A 24 V gear motor has to work inside the flooded filter chamber of a pool robot, 5 m down. This part keeps it dry.

The datum is the outside of the chamber's end wall, on the motor's axis; depths run inward.

- Motor: 42 mm across, from depth 7 to 142 with its plug, on a mounting plate 49.6 mm across at depth 4 to 7. It gives off 36 W, to water at 35 °C.
- A cap closes the front at depth 0. It has a pilot 49.8 mm across, an O-ring of 53 mm bore and 2 mm cord in a groove, and four 3.5 × 13 mm thread-forming screws on a 70 mm circle at 45°. The cap is 4 mm thick there.
- The wall's opening is 62.6 mm square.
- A 6 mm lead leaves at the far end, sealed with resin.
- A guard surrounds it: 67 × 65 mm inside at the wall, 56 × 59 mm at depth 168.

4,000 a year.

The case is a deep cup with a single joint at its mouth, so only the cap and the lead need sealing. It is injection moulded in ABS, and the long core sets the draft.

Heat matters more than pressure. At 5 m the outside pressure is 0.05 MPa, which puts only a few megapascals on the 2.5 mm end wall. But 36 W must pass through the plastic, so the sides are also about 2.5 mm and follow the motor closely. The gap is 0.7 mm at the far end and 2.2 mm near the mouth, narrow enough to fill with heat-conducting paste. The wall then costs about 0.85 K/W, or 31 K.

The mouth opens to 50 mm for the motor's plate and the cap's pilot. A 62 mm square flange gives the O-ring a flat face and passes the opening. Screw bosses run 12 mm deep behind it. A well at the far end, 10 mm across and 7 mm deep, holds the resin round the lead.

The model, in build123d:

```python
"""Drive case. Z = 0 is the outside of the chamber's end wall and Z points outward, so the brief's depths are negative here."""

import math
from build123d import *

WALL = 3  # thickness of the flange
DRAFT = 0.6
GEAR_D = 42
GEAR_FACE = -7
CASE_MOUTH_D = 50
CASE_L = 155
CASE_FLANGE = 62
CASE_SCREW_R = 35
LEAD_D = 6
UP = (Align.CENTER, Align.CENTER, Align.MIN)
CUT = Mode.SUBTRACT


def tan(degrees):
    return math.tan(math.radians(degrees))


def polar(r, degrees):
    return r * math.cos(math.radians(degrees)), r * math.sin(math.radians(degrees))


def outline(points, plane=Plane.XZ):
    """A closed sketch through the points; a third number rounds that corner."""
    with BuildSketch() as sketch:
        Polygon(*[p[:2] for p in points], align=None)
        for p in points:
            if len(p) > 2:
                fillet(sketch.vertices().sort_by_distance((p[0], p[1], 0))[0], p[2])
    return plane * sketch.sketch


def pad(w, h, r, z, at=(0, 0)):
    """A rounded rectangle at height z."""
    with BuildSketch(Plane.XY.offset(z)) as sketch:
        with Locations(at):
            RectangleRounded(w, h, r) if r else Rectangle(w, h)
    return sketch.sketch


def block(w, h, r, z0, z1, at=(0, 0), draft=DRAFT, mode=Mode.ADD):
    """A drafted block, w x h at z0 and smaller toward z1."""
    less = abs(z1 - z0) * tan(draft)
    return loft([pad(w, h, r, z0, at), pad(w - 2 * less, h - 2 * less, r and r - less, z1, at)], ruled=True, mode=mode)


def peg(d, z0, z1, draft=DRAFT, mode=Mode.ADD):
    """A round boss or hole at the current locations, d across at z0 and smaller toward z1."""
    less = abs(z1 - z0) * tan(draft)
    with Locations((0, 0, min(z0, z1))):
        if less:
            Cone(*(d / 2, d / 2 - less)[:: 1 if z1 > z0 else -1], abs(z1 - z0), align=UP, mode=mode)
        else:
            Cylinder(d / 2, abs(z1 - z0), align=UP, mode=mode)


def bore(d, z0, z1):
    peg(d, z0, z1, 0, CUT)


CASE_SCREWS = [polar(CASE_SCREW_R, 45 + 90 * k) for k in range(4)]
WELL_D_POT, POT_L = 10, 7


def case_room():
    mouth, r = CASE_MOUTH_D / 2, GEAR_D / 2
    return outline([(0, 0), (mouth + 0.5, 0), (mouth + 0.05, -0.5), (mouth - 0.05, GEAR_FACE), (r + 2.2, GEAR_FACE), (r + 0.7, 2.5 - CASE_L, 2), (0, 2.5 - CASE_L)])


mouth, r = CASE_MOUTH_D / 2 + 2.5, GEAR_D / 2 + 2.5
with BuildPart() as case:
    revolve(outline([(0, 0), (mouth, 0), (mouth - 0.1, GEAR_FACE - 1), (r + 2.2, GEAR_FACE - 5), (r + 0.7, -CASE_L, 4.5), (0, -CASE_L)]), Axis.Z)
    block(CASE_FLANGE, CASE_FLANGE, 6, 0, -WALL)
    with Locations(*CASE_SCREWS):
        peg(7.6, -1, -12)
        peg(2.8, 0, -12, mode=CUT)
    peg(WELL_D_POT + 4.4, -CASE_L + 1, -CASE_L - POT_L)  # well for the potted lead
    revolve(case_room(), Axis.Z, mode=CUT)
    peg(WELL_D_POT, -CASE_L - POT_L, -CASE_L, mode=CUT)
    bore(LEAD_D + 0.4, -CASE_L, -CASE_L + 3)

result = case.part
```
